- A 149 kg blasting head rests on two of these when it is set down. Each is the bottom member of a tubular guard.
- Datum: the axis of the guard's rear upright, a 22 mm tube. The foot runs level from it toward the work wall, which is 400 mm away.
- The upright leans 2.8° from square to the foot.
- A front leg, also 22 mm tube, lands on top of the foot at 160 mm.
- Both joints are permanent.
- The free end should reach at least 300 mm, and stay 50 mm or more off the wall. A soft plug closes it.
- Worst load: on uneven ground one free end takes 770 N upward.
- Rough handling, wet ground. 20 a year.

Tube of the uprights' own size, 22 mm with a 2 mm wall, makes simple joints and leaves a round bore for the plug. It is structural steel S355, sawn and notched at one end.

The free end lies 320 mm from the upright's axis, 80 mm off the wall. Bending peaks at the front leg: 770 N × 160 mm = 123 N m, which on this tube is about 214 MPa. That is only a tenth below the 235 MPa at which mild steel S235 yields, too little for rough handling: a jolt that adds 10% to the load would bend a foot of S235 for good. S355 yields at 355 MPa and so bears 1.66 times the load. With so thin a wall it welds without preheating, as S235 does.

The rear end is notched to 22.5 mm diameter, a little over the upright's 22 mm, and cut at the upright's 2.8° lean, so it seats all round for welding. The points of the saddle are trimmed off about 4 mm short of the upright's axis. The free end stays square. The front leg brings its own notch, so the foot needs no cut there.

The model, in FreeCAD:

```python
"""Guard foot, of S355 tube."""

import FreeCAD as App
import Part
from FreeCAD import Vector
from math import hypot

PLATE = 6
CHAMBER = 198
CHAMBER_OUT = CHAMBER + PLATE
TAB_T = 6
RAIL_X = CHAMBER_OUT + TAB_T
TUBE = 22
TUBE_WALL = 2
GUARD_X = RAIL_X + TUBE / 2
GUARD_PATH = [(GUARD_X, -401, 0), (202, -392, 182), (GUARD_X, -222, 297), (GUARD_X, -198, 376)]
FOOT_Y = -80
FOOT_Z = TUBE / 2 + 1


def aimed(at, way):
    return App.Placement(at, App.Rotation(Vector(0, 0, 1), way))


def guard_points(side):
    return [Vector(side * x, y, z) for x, y, z in GUARD_PATH]


def on_leg(side, z):
    foot, knee = guard_points(side)[:2]
    return foot + (knee - foot) * (z / knee.z)


NOTCH_D, NOTCH_SHORT = 22.5, 4


def tube_ends(length, notches):
    ends = [0, length]
    for z, way in notches:
        slant = abs(way.z) / way.Length
        ends[z > 0] += (NOTCH_SHORT - TUBE / 2 * slant / 2) * (-1 if z else 1)
    return ends


def notch_centre(z):
    return Vector(0, 0, z + (NOTCH_D - TUBE) / 2 * (1 if z else -1))


def notched_tube(length, notches):
    """A guard tube along z, from the upright's axis at 0 to its free end at length; each notch is (z, direction of the axis that it meets there)."""
    ends = tube_ends(length, notches)
    base = Vector(0, 0, ends[0])
    height = ends[1] - ends[0]
    tube = Part.makeCylinder(TUBE / 2, height, base)
    tube = tube.cut(Part.makeCylinder(TUBE / 2 - TUBE_WALL, height, base))
    for z, way in notches:
        notch = Part.makeCylinder(NOTCH_D / 2, 4 * TUBE, Vector(0, 0, -2 * TUBE))
        notch.Placement = aimed(notch_centre(z), way)
        tube = tube.cut(notch)
    return tube


def foot_notches():
    foot, knee = guard_points(1)[:2]
    return FOOT_Y - on_leg(1, FOOT_Z).y, [(0, Vector(hypot(knee.x - foot.x, knee.z), 0, knee.y - foot.y))]


def make_guard_foot():
    return notched_tube(*foot_notches())


result = make_guard_foot()
Part.show(result)
```
